- Two of these carry the top lid of a cleaning robot on concealed friction hinges. The hinge axis is the datum.
- The lid is 3 mm aluminium and about 1.9 kg. Its rear edge is 60 mm ahead of the axis, with its underside 20 mm above it, falling 8° forwards. Its nose is about 500 mm away.
- A fixed ledge, 3 mm thick, lies between hinge and lid opening. Its edge is 66 mm ahead of the axis and its underside 17 mm above.
- The lid opens 100° and must stop there by itself, even if someone leans on the nose with 50 N.
- Hinge shaft: 8 mm, knurled, pressed in, 7.5 N m.
- A sponge strip lies 92 mm below the axis.
- 600 a year.

A straight arm from hinge to lid would run into the ledge, whose corner is 69 mm from the axis. The arm is therefore a gooseneck: a curved band between radii of 71 and 90 mm, which swings past the ledge with about 2 mm to spare and stays above the sponge strip.

A spoke joins the band back to the hub. Its flat edge is placed so that it meets the underside of the ledge at 100°. The arm is thus its own end stop.

At that stop, 50 N on the nose gives 25 N m, or 12.5 N m per arm. The band is 19 mm deep and 5 mm thick, which makes about 42 MPa. Aluminium 5052 takes that and welds to the lid along a 190 mm straight edge. The profile is flat, so it is laser-cut; only the 8 mm hinge seat is reamed.

The model, in FreeCAD:

```python
"""Lid arm. Gooseneck hinge arm, about its pivot."""

import math
import FreeCAD as App
import Part
from FreeCAD import Vector


def sin(a): return math.sin(math.radians(a))


def cos(a): return math.cos(math.radians(a))


def tan(a): return math.tan(math.radians(a))


HEIGHT = 1100
WALL = 3
ROOF_X = -80
ROOF_FALL = 8
CREST_X = 38
CONSOLE_FALL = 36
HINGE_X = -38
HINGE_Z = 1074
HINGE_SHAFT = 8
LID_OPEN = 100


def roof_z(x):
    return HEIGHT - max(ROOF_X - x, 0) * tan(ROOF_FALL) - max(x - CREST_X, 0) * tan(CONSOLE_FALL)


def outline(points):
    """A face through the points."""
    corners = [Vector(x, y, 0) for x, y in points]
    return Part.Face(Part.makePolygon(corners + corners[:1]))


def arc_band(centre, r0, r1, a0, a1):
    """A face between two radii about (centre, 0), from one angle to another."""
    at = lambda r, a: Vector(centre + r * cos(a), r * sin(a), 0)
    mid = (a0 + a1) / 2
    return Part.Face(Part.Wire([
        Part.Arc(at(r1, a0), at(r1, mid), at(r1, a1)).toShape(),
        Part.LineSegment(at(r1, a1), at(r0, a1)).toShape(),
        Part.Arc(at(r0, a1), at(r0, mid), at(r0, a0)).toShape(),
        Part.LineSegment(at(r0, a0), at(r1, a0)).toShape(),
    ]))


under = lambda x, deep: (x - HINGE_X + deep * sin(ROOF_FALL), roof_z(x) - HINGE_Z - deep * cos(ROOF_FALL))
up = Vector(0, 0, 5)

spoke = outline([(0, -11), (0, 11), under(-88, 2 * WALL), under(-116, 2 * WALL), (-80, -4)])  # its flat edge meets the ledge's underside when the lid is open
spoke = spoke.extrude(up).rotated(Vector(0, 0, 0), Vector(0, 0, 1), LID_OPEN)
# turned so that the seam lies inside the spoke
boss = Part.makeCylinder(22 / 2, 5).rotated(Vector(0, 0, 0), Vector(0, 0, 1), LID_OPEN + 180)
neck = arc_band(0, 71, 90, 171, 183 + LID_OPEN).extrude(up)
ledge = outline([under(-109.5, WALL), under(-300, WALL), under(-290, 10), under(-115, 30)]).extrude(up)

arm = spoke.multiFuse([boss, neck, ledge]).removeSplitter()
arm = arm.cut(Part.makeCylinder(HINGE_SHAFT / 2, 5))

result = arm
Part.show(result)
```
